Air lengthens this part to bend the last joint of a finger in a rehabilitation glove, and suction shortens it again. It closes the end of the air line.

- Sits between two steel ears, 20 mm apart, 0.8 mm thick and 11 mm across, each with a 5.6 mm eye. Their common axis is 12.4 mm above the glove's cloth.
- Air enters through the first eye from a TPU tube of 5 mm bore that starts right behind the ear. Joint airtight.
- Behind the second eye a cap, bonded on, must hold it against 11.4 N of suction pull.
- Thrust at 105 kPa at rest length: at least 14 N. Pressure from -75 to +130 kPa.
- Stroke up to 26 mm, some 660,000 times.
- Diameter at most 24 mm, to clear the cloth.
- Five per glove, 100,000 a year.

Thrust sets the diameter. Crests of 17.5 mm and roots of 10 mm give about 152 mm², so 105 kPa pushes with 16 N. The crests clear the cloth by 3.6 mm.

Life sets the folds. Ten of them, 3.75 mm deep in a 0.25 mm wall, share the 26 mm of stroke as bending, with rounded crests and roots. The material is plasticised PVC, blow moulded from tube; fatigue is to be tested.

A mould cut to the folded shape won't do: its grooves would be 3.75 mm deep but only 1.6 mm wide at the mouth, too narrow to blow an even 0.25 mm wall into. The mould is cut for the bellows drawn out to 40 mm, where the grooves are 3.5 mm deep and 3.6 mm wide; the folds are then pressed together and heat-set at 20 mm. The wall keeps its length, 8.4 mm a fold, so the crests are 17 mm across in the mould and come out to 17.5 mm as the folds close. The program below builds both shapes: `moulded` for the mould, and `result` as fitted.

The open neck is 5.4 mm where it fills the eye, then steps to 4.96 mm for bonding into the 5 mm tube. It is 7 mm long, with a wall of 0.6 mm in the eye and 0.38 mm in the tube. Shoulders are 0.5 mm thick and bear on the ears.

The far end is blown shut as a hollow stub, 3.7 mm long. Its 5.8 mm barb squeezes through the 5.6 mm eye and gives the cap an edge to catch while the bond sets.

The part in build123d (millimetres):

```python
"""Tip bellows."""

import math
from build123d import *

CREST_R, CREST_ROUND, ROOT_R, ROOT_ROUND, BELLOWS_WALL = 8.75, 0.55, 5, 0.2, 0.25
TIP_BELLOWS_L = 20
MOULD_L, MOULD_CREST_R, MOULD_PAST = 40, 8.5, 5  # blown drawn out, with lower crests, so that the wall is as long as in the folded shape; the neck runs on, to be cut off
FOLDS = 10
NECK_D, NECK_BORE, NECK_BARB, NECK_NOSE, NECK_L, NECK_PLAY, STUB_L, STUB_BORE = 5.4, 4.2, 0.2, 2, 7, 0.04, 3.7, 4.5
CLIP_T = 0.8
LINK_TUBE = (7, 5)
SPIGOT_LEAD = 0.2


def neck():
    """Outside of a bellows' neck, as (radius, distance from its shoulder): it fills the eye, then steps down to be bonded in the link tube, and ends in a lead-in."""
    seat = (LINK_TUBE[1] - NECK_PLAY) / 2
    return [(NECK_D / 2, 0), (NECK_D / 2, CLIP_T / 2), (seat, CLIP_T), (seat, NECK_L - 1), (seat - 0.25, NECK_L)]


def barbed_neck(length):
    """Outside of the shut stub, as (radius, distance from its shoulder): it passes the eye, and ends in a barb whose nose is smaller than the eye."""
    r = NECK_D / 2
    return [(r, 0), (r, length - NECK_NOSE - NECK_BARB), (r + NECK_BARB, length - NECK_NOSE), (LINK_TUBE[1] / 2 - SPIGOT_LEAD, length)]


def folded_wall(length, less, crest_r=CREST_R):
    """Line of the folds along y, centred on the origin and less inside the outside: straight flanks between round crests and roots."""
    pitch, crest, root = length / FOLDS, crest_r - CREST_ROUND, ROOT_R + ROOT_ROUND
    lean = math.atan2(pitch / 2, crest - root) - math.asin((CREST_ROUND + ROOT_ROUND) / math.hypot(pitch / 2, crest - root))
    a, b, sin, cos = CREST_ROUND - less, ROOT_ROUND + less, math.sin(lean), math.cos(lean)
    with BuildLine(mode=Mode.PRIVATE) as wall:
        for k in range(FOLDS):
            y = (k + 0.5) * pitch - length / 2
            tops = [(crest + a * sin, y + side * a * cos) for side in (-1, 1)]
            feet = [(root - b * sin, y + side * (pitch / 2 - b * cos)) for side in (-1, 1)]
            Line(feet[0], tops[0])
            ThreePointArc(tops[0], (crest + a, y), tops[1])
            Line(tops[1], feet[1])
            if k < FOLDS - 1:
                ThreePointArc(feet[1], (root - b, y + pitch / 2), (feet[0][0], feet[0][1] + pitch))
    return wall.edges(), feet[1]


def bellows_body(length, less, near, far, crest_r=CREST_R):
    """A solid along z, centred on its folds; near and far run on from them to the axis, as (radius, distance from the shoulder)."""
    edges, (r, y) = folded_wall(length, less, crest_r)
    with BuildPart(mode=Mode.PRIVATE) as body:
        with BuildSketch(Plane.XZ):
            with BuildLine():
                add(edges)
                Polyline((r, -y), *[(x, -length / 2 - z) for x, z in near], *[(x, length / 2 + z) for x, z in far[::-1]], (r, y))
            make_face()
        revolve(axis=Axis.Z)
    return body.part


def bellows_last(length, shut=False, past=0, crest_r=CREST_R):
    """The bellows' outside, with its open necks running on by past. The last of a chain is shut by a stub."""
    def end(outside, past=0):
        r, reach = outside[-1]
        return [(ROOT_R - 0.5, 0), *outside, *([(r, reach + past)] if past else []), (0, reach + past)]

    return bellows_body(length, 0, end(neck(), past), end(barbed_neck(STUB_L)) if shut else end(neck(), past), crest_r)


length = TIP_BELLOWS_L
shut = True

wall = 2 * BELLOWS_WALL
through = (NECK_BORE, NECK_L + 1)
near, far = [[(d / 2, -wall), (d / 2, reach), (0, reach)] for d, reach in (through, (STUB_BORE, STUB_L - wall) if shut else through)]
with BuildPart() as bellows:
    add(bellows_last(length, shut))
    add(bellows_body(length, BELLOWS_WALL, near, far), mode=Mode.SUBTRACT)

with BuildPart() as moulded:  # the outside as blown, to which the mould is cut
    add(bellows_last(MOULD_L, shut, MOULD_PAST, MOULD_CREST_R))

result = bellows.part
```
